Please design the thumb handle of a scissor-action eyelash curler. Measure from the pivot, with the cheeks upright.

- **Cheeks:** the handle continues two flat bars, 1.0 mm thick and 4.9 mm wide. Their inner faces are 1.8 mm either side of the middle plane, and they end 3.2 mm below the pivot.
- **Lever:** it turns between the cheeks. Keep that space clear to 4.5 mm below the pivot.
- **Soft liner:** it is glued inside the thumb loop. Its half-round groove, 2.6 mm across, follows a 24.2 mm circle for 241°, then runs 14 mm straight toward the pivot side. The circle's centre is 42 mm below the pivot and 13.3 mm to the thumb side.

The thumb loads the loop with up to 15 N, along a line 42 mm from the pivot. Expect bathroom air and alcohol; the finish must be bright. We need 500,000 a year.

Two cheeks and one loop suggest a single wire that starts at one cheek, goes round the thumb and returns to the other. I use 2.5 mm S355 wire, which sits in the 2.6 mm groove with room for glue.

The round wire begins 8 mm below the pivot. There the load gives 15 × 34 = 510 N·mm over two wires of 1.53 mm³ each, or about 167 MPa against 355.

Both ends are swaged to 1 × 4.9 mm, which keeps the wire's area and matches the cheeks for a butt weld. The flats reach 5 mm below the pivot, so the lever's space stays clear; a 3 mm run-out follows.

Below that, the two shanks close up until they are 0.3 mm apart. The loop's plane slants 6°, which shifts the returning wire 2.7 mm sideways, just enough to lie beside itself.

The handle is bent on a CNC bender, then welded, polished and chrome plated.

CAD program (CadQuery, mm):

```python
"""Handle."""

from math import cos, radians, sin, tan
import cadquery as cq

WIRE = 2.5
FLAT_T, FLAT_W, FLAT_RUN = 0.4 * WIRE, 1.96 * WIRE, 1.2 * WIRE  # a swaged flat and its run-out
LEVER_GAP = 1.3  # room between the lever's flats for the swaging die
SIDE_PLAY = 0.15
LEVER_OUT = LEVER_GAP / 2 + FLAT_T
CHEEK_IN = LEVER_OUT + SIDE_PLAY
CHEEK_BOTTOM = -5
CHEEK_SEAM = -3.2  # the bender swages only wire ends, so the cheeks are butt welded to the handle here
SHANK_X, SHANK_Z, SHANK_SET, SHANK_R, SHANK_LEAN = 1.4, -9, 5, 10, 2  # the wires close up over SHANK_SET
LOOP_W, LOOP_R, THROAT_R = 24.2, 12, 11
LOOP_LEAD_ANGLE, LOOP_TOP_ANGLE, LOOP_SLANT = 45, 29, 6
FRAME_THROAT = 13
LEAD = LOOP_W / 2 * tan(radians(LOOP_LEAD_ANGLE / 2))
LOOP_RISE = LEAD + LOOP_W / 2 * tan(radians(45 + LOOP_TOP_ANGLE / 2))
LOOP = [(0, 0), (LOOP_W / 2 - LEAD, LEAD - LOOP_W / 2), (LOOP_W, LEAD - LOOP_W / 2),
        (LOOP_W, LOOP_RISE - LOOP_W * tan(radians(LOOP_TOP_ANGLE))), (0, LOOP_RISE)]
LOOP_RADII = [LOOP_R] * 4 + [THROAT_R]


def leaned(v, lean):
    """The vector turned about the x axis."""
    c, s = cos(radians(lean)), sin(radians(lean))
    return cq.Vector(v.x, v.y * c - v.z * s, v.y * s + v.z * c)


def loop_plane(top, throat, lean, side):
    """The plane of a loop whose shank leans down from top. It slants, so that the wire comes back beside itself."""
    down, outward = (leaned(v, lean) for v in (cq.Vector(0, 0, -1), cq.Vector(0, side, 0)))
    up = down * -cos(radians(LOOP_SLANT)) - cq.Vector(sin(radians(LOOP_SLANT)), 0, 0)
    middle = top + down * (throat + LOOP_RISE / 2)
    return cq.Plane(middle - up * (LOOP_RISE / 2), xDir=outward, normal=outward.cross(up))


FRAME_LOOP = loop_plane(cq.Vector(0, 0, SHANK_Z), FRAME_THROAT, SHANK_LEAN, 1)


def way_back(corners):
    return [cq.Vector(-p.x, p.y, p.z) for p in corners[::-1]]


def handle_line(end):
    x, closed = CHEEK_IN + FLAT_T / 2, leaned(cq.Vector(SHANK_X, 0, -SHANK_SET), SHANK_LEAN)
    shank = [cq.Vector(x, 0, end), cq.Vector(x, 0, SHANK_Z), closed + cq.Vector(0, 0, SHANK_Z)]
    loop = [FRAME_LOOP.toWorldCoords(p) for p in LOOP]
    return [*shank, *loop, *way_back(shank)], [SHANK_R, SHANK_R, *LOOP_RADII, SHANK_R, SHANK_R]


def bent_wire(corners, radii):
    edges, start = [], corners[0]
    for before, corner, after, radius in zip(corners, corners[1:], corners[2:], radii):
        come, go = (corner - before).normalized(), (after - corner).normalized()
        half = come.getAngle(go) / 2
        setback = radius * tan(half)
        arc_start, arc_end = corner - come * setback, corner + go * setback
        arc_middle = corner + (go - come).normalized() * (radius / cos(half) - radius)
        edges.append(cq.Edge.makeLine(start, arc_start))
        edges.append(cq.Edge.makeThreePointArc(arc_start, arc_middle, arc_end))
        start = arc_end
    edges.append(cq.Edge.makeLine(start, corners[-1]))
    path = cq.Wire.assembleEdges(edges)
    return (
        cq.Workplane(cq.Plane(corners[0], normal=corners[1] - corners[0]))
        .circle(WIRE / 2)
        .sweep(path, transition="transformed")
    )


def swaged_end(root, length):
    """From the round wire at root: the run-out, then a flat."""
    wire_end = cq.Workplane(cq.Plane((0, 0, 0), xDir=(1, -1, 0), normal=(0, 0, 1))).circle(WIRE / 2)
    flat = cq.Workplane("XY", origin=(0, 0, FLAT_RUN)).rect(FLAT_T, FLAT_W)
    run_out = cq.Solid.makeLoft([wire_end.val(), flat.val()], True)
    return cq.Workplane(obj=run_out).union(flat.extrude(length)).translate(root)


corners, radii = handle_line(CHEEK_BOTTOM - FLAT_RUN)
handle = bent_wire(corners, radii)
for root in corners[0], corners[-1]:
    handle = handle.union(swaged_end(root, CHEEK_SEAM - CHEEK_BOTTOM))

result = handle
```
